Lifts the balls out of a ball screw's groove and steers them into their return hole.

- Screw: 12 mm, lead 5, groove root 9.94 mm. Balls of 2.5 mm on a 12.5 mm circle arrive at 7.3° to the turning plane.
- Return hole: 2.8 mm, parallel to the screw, 10.25 from its axis.
- Seat: a notch in the steel nut, 5.8 wide with round ends. Its centreline is a tangent 6.25 from the axis; the end arcs are centred 1.5 and 8.12 along it.
- The notch's flat floor lies 1.35 below the arriving balls' centres. The nut's bore is 13.
- A flat cap closes the space 20.08 above that floor, and nothing else holds the part.
- Grease arrives at the cap, in line with the return hole, and must get through to the balls in a small dose.
- Balls pass at up to 3,000 rpm of the screw.
- 2,400 a year.

The balls must leave along the tangent without a kink, so the channel starts at the lead angle, levels off, and then makes a quarter turn into the return hole. It is 2.8 wide for a 2.5 ball. Its underside is open and the notch floor closes it, which lets a core form it.

I mould it in acetal, which slides well against steel and repeats this shape cheaply at 2,400 a year.

A tongue 1 mm thick reaches into the groove to lift the balls. Its tip stays 0.33 off the root.

The head is 5.7 wide in the 5.8 notch. From it a 5.5 mm stem rises to the cap, 20.08 above the notch floor, so the cap traps the part without a screw. The stem is hollow, 2.6 for 12 mm down, and carries the grease. A 1 mm jet at its bottom meters the dose. Half a degree of draft frees it from the mould.

The part in FreeCAD (millimetres):

```python
"""Deflector."""

import math
import FreeCAD as App
import Part
from FreeCAD import Vector

lead = 5
nut_ball = 2.5
ball_circle_r = 6.25
block_length = 51
nut_bore = 13
nut_return_r, nut_channel_d, nut_turn_r = 10.25, 2.8, 1.6
tangent_run = math.sqrt(nut_return_r**2 - ball_circle_r**2)
pickup_angle = 540 - math.degrees(math.acos(ball_circle_r / nut_return_r))  # from the top of the screw, at the block's middle
pickup_x = lead * pickup_angle / 360
lead_slope = lead / (2 * math.pi * ball_circle_r)
pickup_rise = 0.2  # the balls leave at the lead angle, and go on so much further along the screw until they are clear of its flank
run_x = pickup_x + pickup_rise
notch_width, notch_start = 5.8, 1.5
notch_floor_x = pickup_x - nut_ball / 2 - 0.1
deflector_head, deflector_play = 5, 0.1
deflector_length = block_length / 2 - notch_floor_x  # its stem reaches the end cap, which traps it on the notch's floor
deflector_bore, deflector_bore_depth = 2.6, 12  # the stem leads grease to the nut
jet_d, jet_offset = 1, 0.75  # it meters the nut's share, beside the balls' track
tongue_r, tongue_start, tongue_length, tongue_width, tongue_x = 5.3, 2.7, 3.3, 1, 1.35
draft = 1


def notch_outline(width, z):
    r = width / 2
    a = Vector(ball_circle_r + r, notch_start, z)
    b = Vector(ball_circle_r + r, tangent_run, z)
    c = Vector(ball_circle_r - r, tangent_run, z)
    d = Vector(ball_circle_r - r, notch_start, z)
    return Part.Wire([
        Part.LineSegment(a, b).toShape(),
        Part.Arc(b, Vector(ball_circle_r, tangent_run + r, z), c).toShape(),
        Part.LineSegment(c, d).toShape(),
        Part.Arc(d, Vector(ball_circle_r, notch_start - r, z), a).toShape(),
    ])


def deflector_channel():
    """The balls' way through a deflector: along the tangent, at first at the lead angle, then a quarter turn into the return hole."""
    turn_z, turn_y = run_x - notch_floor_x - nut_turn_r, tangent_run - nut_turn_r
    r = nut_channel_d / 2
    a = Vector(ball_circle_r - r, turn_y, turn_z)
    b = Vector(ball_circle_r + r, turn_y, turn_z)
    c = Vector(ball_circle_r + r, turn_y, turn_z + nut_turn_r)
    d = Vector(ball_circle_r - r, turn_y, turn_z + nut_turn_r)
    top = Vector(ball_circle_r, turn_y, turn_z + nut_turn_r + r)
    section = Part.Face(Part.Wire([
        Part.LineSegment(a, b).toShape(),
        Part.LineSegment(b, c).toShape(),
        Part.Arc(c, top, d).toShape(),
        Part.LineSegment(d, a).toShape(),
    ]))
    along = Vector(0, pickup_rise / lead_slope - turn_y, 0)
    straight = section.extrude(along)
    pickup = section.translated(along).extrude(Vector(0, -1, -lead_slope) * notch_width)
    turn = section.revolve(Vector(0, turn_y, turn_z), Vector(-1, 0, 0), 90)
    return straight.multiFuse([pickup, turn]).removeSplitter()


def make_deflector():
    """The screw's axis is z; z = 0 lies on the floor of the notch."""
    slope = math.tan(math.radians(draft / 2))
    width = notch_width - deflector_play
    deflector = Part.makeLoft([
        notch_outline(width, 0),
        notch_outline(width - 2 * deflector_head * slope, deflector_head),
    ], True, True)
    deflector = deflector.cut(Part.makeCylinder(nut_bore / 2, deflector_head))

    # A hollow stem in line with the return hole reaches the end cap
    stem_r = notch_width / 2 - deflector_play - 0.05
    stem_length = deflector_length - deflector_head
    stem = Part.makeCone(stem_r, stem_r - stem_length * slope, stem_length,
                         Vector(ball_circle_r, tangent_run, deflector_head))
    deflector = deflector.fuse(stem).removeSplitter()
    bore = Part.makeCone(deflector_bore / 2 - deflector_bore_depth * slope, deflector_bore / 2, deflector_bore_depth,
                         Vector(ball_circle_r, tangent_run, deflector_length - deflector_bore_depth))
    deflector = deflector.cut(bore)
    jet = Part.makeCylinder(jet_d / 2, deflector_length, Vector(ball_circle_r + jet_offset, tangent_run, 0))
    deflector = deflector.cut(jet)

    # The tongue reaches into the screw's groove and lifts the balls out
    tongue = Part.makeBox(tongue_width, tongue_length, tongue_width,
                          Vector(ball_circle_r - nut_channel_d / 2 - tongue_width, tongue_start, tongue_x))
    tongue = tongue.cut(Part.makeCylinder(tongue_r, tongue_width, Vector(0, 0, tongue_x)))
    deflector = deflector.fuse(tongue).removeSplitter()
    return deflector.cut(deflector_channel()).removeSplitter()


result = make_deflector()
Part.show(result)
```
